In a manual glass scriber, a slim vertical spindle connects the lifting mechanism above the carriage to the replaceable wheel holder below. Heights count from the holder's top face, at a typical setting.

- Holder: a 3 mm socket, 11 mm deep, with an M2.5 side screw 7 mm below the top. Holders must slide off after many changes. Rods beside the holder stop it turning.
- Guide: a fixed sleeve, bored 4.0 mm from 20.15 to 57.15 mm and wider above.
- A spring of 4.2 mm bore surrounds the spindle below the sleeve.
- The spindle hangs from a loose washer, bore 4.3 mm, top face at 83 mm.
- Room above the washer: 10.4 mm wide to 86.8 mm, then 5 mm wide to 88.3 mm. Thick work lifts the spindle 3 mm into it.
- Loads: 60 N pull; 20 N sideways at the wheel, 26 mm below the holder's top.
- Glass dust, alcohol; 100 lifts a day.
- Quantity: 300 a year.

The spindle must slide freely in a 4.0 mm bore for years with glass dust about. I turn it from 440C, harden it and grind it to 3.97 mm, which leaves 0.03 mm of play. It stays round, because the rods already stop the holder from turning.

At the lower end a spigot 2.97 mm thick and 10 mm long enters the socket. It is shorter than the socket, so the shoulder seats on the holder and fixes the wheel's height. The side pull is worst at the spigot's root: 20 x 26 / (π x 2.97³ / 32) = 200 N/mm², low for hardened 440C.

The screw bears on a flat sunk 0.5 mm into the spigot. Any burr it raises stays below the round surface, so the holder still slides off. The flat is 3 mm long, and its end also catches the screw if the holder slips.

Near the top a groove, 3.2 mm in diameter and 0.7 mm wide, takes an E-clip that rests on the washer. The rod ends 1.5 mm above it, at 85.1 mm, and can rise the full 3 mm.

CAD program (FreeCAD, mm):

```python
"""Spindle."""

import FreeCAD as App
import Part
from FreeCAD import Vector

BREAK = 0.3  # broken edges
PLATE_TOP = 72.5
HEIGHT = 0.35
TRIM = 0.5
COLLAR_T = 1.5
HEIGHT_DIAL_L = 12.5
SHIM_T = 0.5
WASHER_T = 0.8
CUTTER_L = 26
LOCK_DOWN = 7
LOWER_HUB_T = 5.5
HUB_GAP = 0.2
UPPER_HUB_T = 8
NOSE_H = 7
HOLDER_Z = HEIGHT + CUTTER_L
HEIGHT_DIAL_Z = PLATE_TOP + COLLAR_T + TRIM + HEIGHT
LOWER_HUB_Z = HEIGHT_DIAL_Z + HEIGHT_DIAL_L + SHIM_T
UPPER_HUB_Z = LOWER_HUB_Z + LOWER_HUB_T + HUB_GAP
HANDLE_Z = UPPER_HUB_Z + UPPER_HUB_T
E_CLIP_Z = HANDLE_Z + NOSE_H + WASHER_T
SPINDLE_D, SPIGOT_D, SPIGOT_L, FLAT_X, FLAT_W = 3.97, 2.97, 10, 1, 3
E_GROOVE_D, E_GROOVE_W, E_CLIP_T = 3.2, 0.7, 0.6  # DIN 6799 3.2
E_GROOVE_TOP = E_CLIP_Z + E_CLIP_T - HOLDER_Z
SPINDLE_L = E_GROOVE_TOP + 1.5


def end_edges(part):
    heights = [e.CenterOfMass.z for e in part.Edges]
    low, high = min(heights), max(heights)
    return [e for e in part.Edges
            if e.CenterOfMass.z < low + 1e-4 or e.CenterOfMass.z > high - 1e-4]


spindle = Part.makeCylinder(SPINDLE_D / 2, SPINDLE_L)
spigot = Part.makeCylinder(SPIGOT_D / 2, SPIGOT_L, Vector(0, 0, -SPIGOT_L))
spindle = spindle.fuse(spigot).removeSplitter()
spindle = spindle.makeChamfer(BREAK, end_edges(spindle))

groove_base = Vector(0, 0, E_GROOVE_TOP - E_GROOVE_W)
groove = Part.makeCylinder(SPINDLE_D, E_GROOVE_W, groove_base)
groove = groove.cut(Part.makeCylinder(E_GROOVE_D / 2, E_GROOVE_W, groove_base))
spindle = spindle.cut(groove)

# flat for the cutter screw
flat = Part.makeBox(SPIGOT_D, SPIGOT_D, FLAT_W,
                    Vector(FLAT_X, -SPIGOT_D / 2, -LOCK_DOWN - FLAT_W / 2))
spindle = spindle.cut(flat)

result = spindle.removeSplitter()
Part.show(result)
```
